- Job: closes the rear of a servo motor's housing, fixes the rear bearing both ways along the shaft, and carries the encoder.
- Datum: the housing's rear face; plus is toward the encoder.
- Housing: 60 mm square with fluted corners, bore 56 mm, O-ring 54 x 1. Four M3 threads, 16.5 mm along and 26.5 mm out on each side: seen from the encoder, the top one is left of the middle, and the others follow at quarter turns.
- Bearing 28 x 8 mm, from +1.5 to +9.5. Load 102 N radial and up to 163 N toward the encoder.
- A shaft circlip, 17 mm across its eyes, is fitted from the encoder's side after the bearing.
- Encoder carrier: seats at +4.5, bore 35.1 mm, two M2 screws 46 mm apart, and a 2.3 mm peg, 1.5 mm long, 22 mm above the axis.
- Encoder cover: seals on the face at +4.5; four M3 screws at the mirrored places.
- Room: electrical parts reach back to -3.5, and the power lead's plastic nose, which comes in through the housing's top in line with the spigot, to -3.3; a turning hub starts at +12.
- Up to 100 °C; 50,000 a year.

The encoder reads a magnet on the shaft, so bearing seat and encoder pilot belong on one piece. It is die-cast in A380, then turned from both sides.

The bearing goes in from the motor's side against a floor at +9.5, which takes the 163 N push directly. A circlip groove 29.4 mm across holds it the other way. The hole behind is 24 mm: it leaves a 2 mm shoulder under the outer ring and lets the shaft's circlip through.

Outside, the hub is 35 mm across, which gives at least 3 mm of wall round the seat and a pilot for the carrier. It ends at +11.5, half a millimetre short of the turning hub.

The plate is 4.5 mm thick, and the cover's M3 threads use all of it. A blind hole for the carrier's peg lets the encoder sit one way only. The 3 mm spigot has its own O-ring groove.

CAD program (CadQuery, mm):

```python
"""Rear shield."""

from math import radians, tan
import cadquery as cq

CAST_DRAFT = 3.5
LEAD_IN = 0.3
PILOT_PLAY = 0.02
CLIP_PLAY = 0.05
M2 = 2
M3 = 3
M3_CLEAR = 3.4
FRAME, FLAT, FLUTE_R, EDGE_R = 60, 40, 4.5, 2  # the flutes clear the 8.5 heads of ISO 4762 M5 mounting screws
SCREW_ALONG, SCREW_OUT = 16.5, 26.5
FLANGE_T = 7.5
SPIGOT_L, SPIGOT_BORE, SPIGOT_BEVEL = 3, 50.6, 1.3  # the bevel keeps the spigots 1.5 clear of live parts
GROOVE_D = 54.4
GROOVE_W = 1.3
GROOVE_AT = 0.6
CAST_R = 1
HOUSING_L = 49
HOUSING_BORE = 56
SHIELD_X, SHIELD_T, SHIELD_DRAFT = -FLANGE_T - HOUSING_L, 4.5, 2.5
SHIELD_RECESS, HUB_D, HUB_FRONT, HUB_PILOT_L, HUB_TAIL_D, HUB_END, HUB_HOLE = 0.5, 35, 1.5, 2.5, 34, 11.5, 24
REAR_BEARING, REAR_BEARING_X = (12, 28, 8, 17.1), -58  # 6001
BORE_CLIP = (29.4, 1.3, 1.2, 2.8)
REAR_SEAT_X = REAR_BEARING_X - REAR_BEARING[2]
FOOT_SPAN = 46
PEG_AT = 22
PEG_HOLE = 2.5
PEG_HOLE_L = 2


def pinwheel(hand):
    """One screw place on each side of the body; the other hand gives the mirrored four."""
    along, out = hand * SCREW_ALONG, SCREW_OUT
    return [(along, out), (-out, along), (-along, -out), (out, -along)]


def body_outline():
    """The square body, fluted at its corners for the mounting screws."""
    inner = FLAT / 2 + 1
    return (
        cq.Sketch()
        .rect(FRAME, FLAT)
        .rect(FLAT, FRAME)
        .clean()
        .vertices("<X or >X or <Y or >Y")
        .fillet(EDGE_R)
        .reset()
        .vertices(cq.selectors.BoxSelector((-inner, -inner, -1), (inner, inner, 1)))
        .fillet(FLUTE_R)
        .reset()
    )


def turned(*corners):
    """A closed outline of (diameter, z) corners, revolved about Z."""
    return (
        cq.Workplane("XZ")
        .polyline([(d / 2, z) for d, z in corners])
        .close()
        .revolve(360, (0, 0, 0), (0, 1, 0))
    )


def spigot(face, root):
    """A shield's spigot with its O-ring groove, pointing down from the face that seats on the housing."""
    d, end, groove, lean = HOUSING_BORE - PILOT_PLAY, face - SPIGOT_L, face - GROOVE_AT, 2 * tan(radians(CAST_DRAFT))
    return turned(
        (d, root),
        (d, groove),
        (GROOVE_D, groove),
        (GROOVE_D, groove - GROOVE_W),
        (d, groove - GROOVE_W),
        (d, end + LEAD_IN),
        (d - 2 * LEAD_IN, end),
        (SPIGOT_BORE + 2 * SPIGOT_BEVEL, end),
        (SPIGOT_BORE - lean * SPIGOT_BEVEL, end + SPIGOT_BEVEL),
        (SPIGOT_BORE - lean * (root - end), root),
    )


def shield_casting():
    """The rear shield's shape before its bore and holes are cut."""
    lean, pilot_end = 2 * tan(radians(CAST_DRAFT)), SHIELD_T + HUB_PILOT_L
    recess = SPIGOT_BORE - lean * SPIGOT_L
    hub = turned(
        (0, -HUB_FRONT),
        (HUB_D, -HUB_FRONT),
        (HUB_D + lean * (HUB_FRONT + SHIELD_RECESS), SHIELD_RECESS),
        (HUB_D, SHIELD_T),
        (HUB_D, pilot_end - (HUB_D - HUB_TAIL_D) / 2),
        (HUB_TAIL_D, pilot_end),
        (HUB_TAIL_D, HUB_END - LEAD_IN),
        (HUB_TAIL_D - 2 * LEAD_IN, HUB_END),
        (0, HUB_END),
    )
    return (
        cq.Workplane("XY")
        .placeSketch(body_outline())
        .extrude(SHIELD_T, taper=SHIELD_DRAFT)
        .union(spigot(0, 0))
        .cut(turned((0, 0), (recess, 0), (recess - lean * SHIELD_RECESS, SHIELD_RECESS), (0, SHIELD_RECESS)))
        .union(hub)
        .edges(cq.selectors.BoxSelector((-1, -1, SHIELD_RECESS - PILOT_PLAY), (1, 1, SHIELD_RECESS + PILOT_PLAY)))
        .fillet(CAST_R / 2)
    )


seat, floor, groove = REAR_BEARING[1], SHIELD_X - REAR_SEAT_X, SHIELD_X - REAR_BEARING_X - BORE_CLIP[2] - CLIP_PLAY
groove_d, groove_w = BORE_CLIP[:2]
bore = turned(
    (0, -HUB_FRONT),
    (seat + 2 * LEAD_IN, -HUB_FRONT),
    (seat, LEAD_IN - HUB_FRONT),
    (seat, groove),
    (groove_d, groove),
    (groove_d, groove + groove_w),
    (seat, groove + groove_w),
    (seat, floor),
    (HUB_HOLE, floor),
    (HUB_HOLE, HUB_END),
    (0, HUB_END),
)
peg_floor = SHIELD_T - PEG_HOLE_L
peg_hole = turned(
    (0, peg_floor - PEG_HOLE / 2 / tan(radians(59))),
    (PEG_HOLE, peg_floor),
    (PEG_HOLE, SHIELD_T),
    (0, SHIELD_T),
).translate((0, PEG_AT, 0))

shield = (
    shield_casting()
    .cut(bore)
    .copyWorkplane(cq.Workplane("XY", origin=(0, 0, SHIELD_T)))
    .pushPoints(pinwheel(-1))
    .hole(M3_CLEAR)
    .pushPoints([(-FOOT_SPAN / 2, 0), (FOOT_SPAN / 2, 0)])
    .hole(M2)
    .pushPoints(pinwheel(1))
    .hole(M3)
    .cut(peg_hole)
)

result = shield
```
